In the cycloidal reducer of a threading spindle, 24 hardened pins, 12 mm across and 50 long, stand on a fixed circle of 180 mm while two lobed discs roll on them, their tips reaching 88.9 mm from the axis; the part that holds the pins takes about 790 N m (750 out plus 36 in), reversing with every bar. In front of it is a housing and 54 mm behind that joint a motor adapter, each with a spigot 199.9 mm across and 1.9 high and an O-ring of 206 x 3, and eight M10 studs on a circle of 230 run through from one to the other, the first 22.5 degrees above the horizontal, where the first pin stands at 7.5. It is wetted by oil inside and rained on outside, needs a breather plug M10 x 1 at the top, and is made 400 times a year.

The ring must hold 24 pins against a torque that reverses with every bar. Ductile iron suits that, as the pins knock on lands only 11.5 mm wide between their pockets, and grey iron is brittle. It is sand cast with a bore of about 160 mm, and its pockets are drilled and reamed as whole holes before it is bored to 180, as a drill would run off into the open side of a half pocket.

- **Bore:** 180 mm, the pin circle itself. Each pin lies half in a round pocket and half in the open, and the discs' tips pass 1.1 mm clear of the lands.
- **Ends:** a recess 200 mm across and 2 deep in each face centres the neighbours. Their spigots also keep the pins in, with 0.1 mm of play at each end.
- **Seals:** a groove 4 wide and 2.3 deep in each face squeezes the 3 mm cord by 0.7. It lies inside the stud holes, so no oil reaches them.
- **Outside:** about 249 mm across and left as cast, with 1.2 degrees of draft from the middle.
- **Breather:** a raised sector on top takes the plug, whose hole runs in between two pins. It is a thread 12 mm deep and a drilling of 6 mm from there to the bore, which leaves 2.8 mm of iron beside each of their pockets. A hole 10 mm wide all the way would leave only 0.8 mm, which the knocking pins could break off into the oil.

CAD program (FreeCAD, mm):

```python
"""Pin ring. Its axis is z, which runs back from the joint with the housing at z = 0; y points to the top."""

import math
import FreeCAD as App
import Part
from FreeCAD import Vector

RING_R = 124
RING_W = 54
RING_PAD_R = 141
SPIGOT_R = 100
SPIGOT = 2
CASE_CIRCLE = 230
PINS = 24
PIN_D = 12
PIN_CIRCLE = 180
PIN_PHASE = 180 / PINS
FILLER_Z = 27
CASE_O_RING = 206
CORD = 3
CORD_GROOVE = (4, 2.3)
Y = Vector(0, 1, 0)
Z = Vector(0, 0, 1)
CLEAR = {4: 4.5, 5: 5.5, 6: 6.6, 8: 9, 10: 11, 12: 13.5}
DRAFT = 1.2
CENTRE = Vector(0, 0, 0)
CORNER_R = 4


def polar(r, angle):
    return Vector(r * math.cos(math.radians(angle)), r * math.sin(math.radians(angle)), 0)


def bolt_circle(d, count, start=0):
    return [polar(d / 2, start + 360 * k / count) for k in range(count)]


def arc(centre, r, start, end):
    return Part.Arc(*[centre + polar(r, a) for a in (start, (start + end) / 2, end)])


def cord_groove(d, face, way):
    """Takes an O-ring of bore d in a flat joint."""
    (width, depth), r = CORD_GROOVE, (d + CORD) / 2
    at = Vector(0, 0, face)
    outer = Part.makeCylinder(r + width / 2, depth, at, Z * way)
    return outer.cut(Part.makeCylinder(r - width / 2, depth, at, Z * way))


def spigot(face, way):
    """The recess for a spigot, with a chamfered mouth."""
    at = Vector(0, 0, face)
    mouth = Part.makeCone(SPIGOT_R + 0.4, SPIGOT_R, 0.4, at, Z * way)
    return mouth.fuse(Part.makeCylinder(SPIGOT_R, SPIGOT, at, Z * way))


CASE_STUDS = bolt_circle(CASE_CIRCLE, 8, 22.5)
RING_PINS = bolt_circle(PIN_CIRCLE, PINS, PIN_PHASE)
FILLER = Vector(0, RING_PAD_R - 2, FILLER_Z)


def ring_outline(z, inset):
    """The ring and its pad, which spans 45 to 135 degrees, drawn inset at the level z."""
    ring_r = RING_R + 0.5
    # Centres of the corner arcs, and their angles from the sides of the pad
    tip_r = RING_PAD_R - CORNER_R
    root_r = ring_r + CORNER_R
    tip = math.degrees(math.asin(CORNER_R / tip_r))
    root = math.degrees(math.asin(CORNER_R / root_r))

    right_root = arc(polar(root_r, 45 - root), CORNER_R + inset, 225 - root, 135)
    right_tip = arc(polar(tip_r, 45 + tip), CORNER_R - inset, -45, 45 + tip)
    left_tip = arc(polar(tip_r, 135 - tip), CORNER_R - inset, 135 - tip, 225)
    left_root = arc(polar(root_r, 135 + root), CORNER_R + inset, 45, -45 + root)
    curves = [
        right_root,
        Part.LineSegment(right_root.EndPoint, right_tip.StartPoint),
        right_tip,
        arc(CENTRE, RING_PAD_R - inset, 45 + tip, 135 - tip),
        left_tip,
        Part.LineSegment(left_tip.EndPoint, left_root.StartPoint),
        left_root,
        arc(CENTRE, ring_r - inset, 135 + root, 405 - root),
    ]
    return Part.Wire([c.toShape() for c in curves]).translated(Vector(0, 0, z))


def ring_casting():
    """The outside as it is cast, parted in the middle."""
    inset = RING_W / 2 * math.tan(math.radians(DRAFT))
    sections = [ring_outline(0, inset), ring_outline(RING_W / 2, 0), ring_outline(RING_W, inset)]
    return Part.makeLoft(sections, True, True)


ring = ring_casting()
ring = ring.cut(Part.makeCylinder(PIN_CIRCLE / 2, RING_W))
ring = ring.cut([Part.makeCylinder((PIN_D + 0.02) / 2, RING_W, at) for at in RING_PINS])
for face, way in ((0, 1), (RING_W, -1)):
    ring = ring.cut(spigot(face, way))
    ring = ring.cut(cord_groove(CASE_O_RING, face, way))
ring = ring.cut([Part.makeCylinder(CLEAR[10] / 2, RING_W, at) for at in CASE_STUDS])
# The breather's thread, and a narrower drilling that spares the land between two pins
ring = ring.cut(Part.makeCylinder(10 / 2, 12, FILLER, Y * -1))
ring = ring.cut(Part.makeCylinder(6 / 2, RING_PAD_R - 80, FILLER, Y * -1))
ring = ring.cut(Part.makeCylinder(24 / 2, 3, FILLER, Y))

result = ring.removeSplitter()
Part.show(result)
```
